- The hollow shaft on which a painting robot's wrist rolls. It carries the wrist, and passes up to 185 N m from a drive tube.
- Datum: the wrist's centre, z = 0, counted back toward the elbow.
- Wrist housing: face at z = 76, bore 124, twelve M4 threads on 134.
- Two bearings, 110 by 126 by 8, at z = 96 to 104 and 158 to 166, are clamped by a nut M110x2 behind them, through a spacer and a shim between their inner rings, 115 mm across and together 54 mm long. Bending is about 100 N m.
- A seal of 142 mm bore runs at z = 80 to 86.
- Inside turns another shaft, up to 90 mm across near the front and 84 mm further back. Its bearings are 106 by 8 at z = 72 to 80, and 91 by 5 at z = 143 to 148; a 93 mm seal follows at z = 153.
- Drive tube: 100 by 96 mm, end at z = 186, with four tapered slots.
- Grease inside, solvent outside; 300 a year.

Two pairs of bearings share this part, one outside and one inside, so they must run true to each other. I turn it from C45 hollow bar and grind the seats.

The front flange is 142 mm across and 14 mm thick. Its rim is also the seal's running surface, hard chromed against wear and solvent. A short 124 mm pilot centres it in the housing. Twelve M4 screws share 185 N m at 67 mm radius, only 230 N each.

A 115 mm shoulder stops the first outer bearing at its inner ring and leaves the rollers free. The bearings stand 62 mm apart, so 100 N m loads each with about 1.6 kN. Behind them comes the M110x2 thread, with a relief for the tool.

The bore steps down from 106 to 87 mm round the inner shaft, then opens to 91 mm for its rear bearing. At the rear the wall thins to 3 mm, and four milled dogs, 16 mm high, plug into the tube's slots, so the wrist can be pulled off.

The model, in FreeCAD:

```python
"""Roll hub."""

import math
import FreeCAD as App
import Part
from FreeCAD import Vector


def polar(radius, angle):
    return radius * math.cos(math.radians(angle)), radius * math.sin(math.radians(angle))


def bolt_circle(diameter, count, start=0):
    return [polar(diameter / 2, start + 360 * k / count) for k in range(count)]


CLEAR = {3: 3.4, 4: 4.5, 5: 5.5, 6: 6.6, 8: 9, 10: 11, 12: 13.5, 14: 15.5, 20: 22}
FIT = 0.06  # taken off the diameter of a pilot
SLIP = 0.005
LEAD = 0.5  # lead-in chamfer
ORIGIN = Vector(0, 0, 0)
AXIS = Vector(0, 0, 1)


def bolts(pattern):
    return bolt_circle(pattern[0], pattern[1], 180 / pattern[1])


DOG, DOG_HEIGHT, DOG_ROOT, DOG_TAPER, DOG_POINT = 16, 16, 3.5, 4, 2.5  # the flanks begin above the root, and lean in by the taper
DOG_GAP = 2
DRIVE_TUBES = {4: (100, 186), 5: (80, 168), 6: (70, 116)}  # diameter, and where it ends short of the wrist's centre


def hub_end(axis):
    """The tips of the dogs in the wrist."""
    return DRIVE_TUBES[axis][1] - DOG_GAP + DOG_HEIGHT


def dog_half(height):
    return DOG / 2 - (height - DOG_ROOT) * math.tan(math.radians(DOG_TAPER))


DOG_FLANK = [(DOG / 2, DOG_ROOT), (dog_half(DOG_HEIGHT - DOG_POINT), DOG_HEIGHT - DOG_POINT), (dog_half(DOG_HEIGHT - DOG_POINT) - DOG_POINT - 1, DOG_HEIGHT + 1)]
MIDDLE_RADIUS = 71
MIDDLE_IN = 76
MIDDLE_BOLTS = (134, 12, 4)
ROLL_HUB_RELIEF = (53.5, 165.5, 169.5)
ROLL_HUB_THREAD = (110, 2, 182, ROLL_HUB_RELIEF[2])
ROLL_FLANGE = 90  # the back of the flange on which the roll seal runs
BEND_BEARINGS = (72, 143)
HUB_SEAL_AT = 153
ROLL_HUB = [(53 + SLIP, 72, LEAD), (62 - FIT / 2, 72, LEAD), (62 - FIT / 2, MIDDLE_IN), (MIDDLE_RADIUS, MIDDLE_IN, 0.3), (MIDDLE_RADIUS, ROLL_FLANGE - 2.5), (MIDDLE_RADIUS - 0.9, ROLL_FLANGE), (57.5, ROLL_FLANGE),
            (57.5, 96), (55 - SLIP, 96), (55 - SLIP, ROLL_HUB_RELIEF[1]), ROLL_HUB_RELIEF[:2], ROLL_HUB_RELIEF[::2], (55, ROLL_HUB_RELIEF[2]), (55, ROLL_HUB_THREAD[2], 1.3), (49.8, ROLL_HUB_THREAD[2]),
            (49.8, hub_end(4), LEAD), (46.8, hub_end(4), LEAD), (46.8, 160), (46.5, 158.5), (46.5, HUB_SEAL_AT), (45.5 + SLIP, HUB_SEAL_AT, 0.3), (45.5 + SLIP, BEND_BEARINGS[1]), (43.5, BEND_BEARINGS[1]),
            (43.5, 112), (46, 108), (46, 82), (50, 82), (50, 80), (53 + SLIP, 80)]


def chamfered(profile):
    """The corners of a closed profile; (r, z, c) is a corner that is broken by c."""
    points = []
    for k, (r, z, *size) in enumerate(profile):
        for other in (profile[k - 1], profile[(k + 1) % len(profile)]) if size else ():
            t = size[0] / math.dist((r, z), other[:2])
            points.append((r + (other[0] - r) * t, z + (other[1] - z) * t))
        if not size:
            points.append((r, z))
    return points


def half_section(profile):
    """The face of a closed profile (radius, z)."""
    points = [Vector(r, 0, z) for r, z in chamfered(profile)]
    return Part.Face(Part.makePolygon(points + points[:1]))


def revolved(profile):
    return half_section(profile).revolve(ORIGIN, AXIS, 360)


def drill(piece, spots, d, z, depth):
    """Takes through holes, upwards from z, out of the piece."""
    return piece.cut([Part.makeCylinder(d / 2, depth + 2, Vector(x, y, z - 1)) for x, y in spots])


def cut_dogs(piece, end):
    """Leaves four tapered dogs standing on the end of the hub."""
    root = end - DOG_HEIGHT
    corner = [(DOG / 2, 0), *DOG_FLANK, (60, DOG_HEIGHT + 1), (60, 0)]
    beside = half_section([(x, root + z) for x, z in corner]).extrude(Vector(0, 60, 0))
    gap = beside.common(beside.mirror(ORIGIN, Vector(1, -1, 0)))
    return piece.cut([gap.rotated(ORIGIN, AXIS, a) for a in range(0, 360, 90)]).removeSplitter()


def far_end(profile):
    return max(point[1] for point in profile)


hub = revolved(ROLL_HUB)
hub = cut_dogs(hub, far_end(ROLL_HUB))
hub = drill(hub, bolts(MIDDLE_BOLTS), CLEAR[MIDDLE_BOLTS[2]], MIDDLE_IN, ROLL_FLANGE - MIDDLE_IN)

result = hub
Part.show(result)
```
